Between a two-stroke's crankcase and its throttle body sits a reed valve, whose cage needs a chamber to stand in. Design that chamber.

The crankcase face is 50 x 50 mm with a port of 28 (across) x 26 mm, and M4 threads on a 38 mm square. The valve's flange has the same outline and holes and is 3 mm thick. From it a wedge projects 28 mm toward the engine, 20 mm across and 24 mm high at its base; the petals open up and down.

The throttle body's flange is 5 mm thick. Four M4 x 50 screws clamp the whole stack, with a 0.5 mm gasket at the crankcase, and should enter the threads by 6 mm. About 0.3 kg of throttle and filter hangs on it and shakes.

Air, petrol and oil pass through. Keep it light: six to an aircraft, 360 a year.

The screws settle the length: 50 − 6 − 5 − 3 − 0.5 = 35.5 mm. That leaves 7.5 mm between the wedge's tip and the crankcase end, where the two streams join.

The passage keeps the port's 28 x 26 mm all the way, so the flow meets no step. The wedge has 1 mm above and below at its base, but only 0.5 mm at the base's four corners, as the passage is rounded there to 6.5 mm. At the tip, where the petals open furthest, it has 11.5 mm.

Outside, the block follows the 50 mm flanges, with four 4.5 mm holes for the screws. Between the screws the metal does nothing, so a flute 7 mm deep runs along each side. The thinnest wall beside the passage is then 4 mm, and each block loses about 50 g, or 0.3 kg on the aircraft.

It is milled from 6061 bar: port, holes and flutes all run in one direction, so a single set-up reaches them. A moulded plastic block would be lighter still, but 360 a year is few for a mould. It is anodised.

The model, in OpenSCAD:

```openscad
// Reed block.

$fn = 96;

INTAKE_W = 50;
INTAKE_BOLT = 19;
INTAKE_PORT = [28, 26];
REED_BLOCK_L = 35.5;

module rounded_rectangle(size, radius) {
    offset(r = radius)
        square([size[0] - 2 * radius, size[1] - 2 * radius], center = true);
}

module reed_block_holes() {
    for (x = [-INTAKE_BOLT, INTAKE_BOLT], y = [-INTAKE_BOLT, INTAKE_BOLT])
        translate([x, y]) circle(d = 4.5);
}

module intake_flange() {
    difference() {
        rounded_rectangle([INTAKE_W, INTAKE_W], 6);
        rounded_rectangle(INTAKE_PORT, 6.5);
        reed_block_holes();
    }
}

linear_extrude(height = REED_BLOCK_L)
    difference() {
        intake_flange();
        for (a = [0 : 90 : 270])  // flutes between the screws
            rotate(a) translate([INTAKE_W / 2 + 9, 0]) circle(d = 32);
    }
```
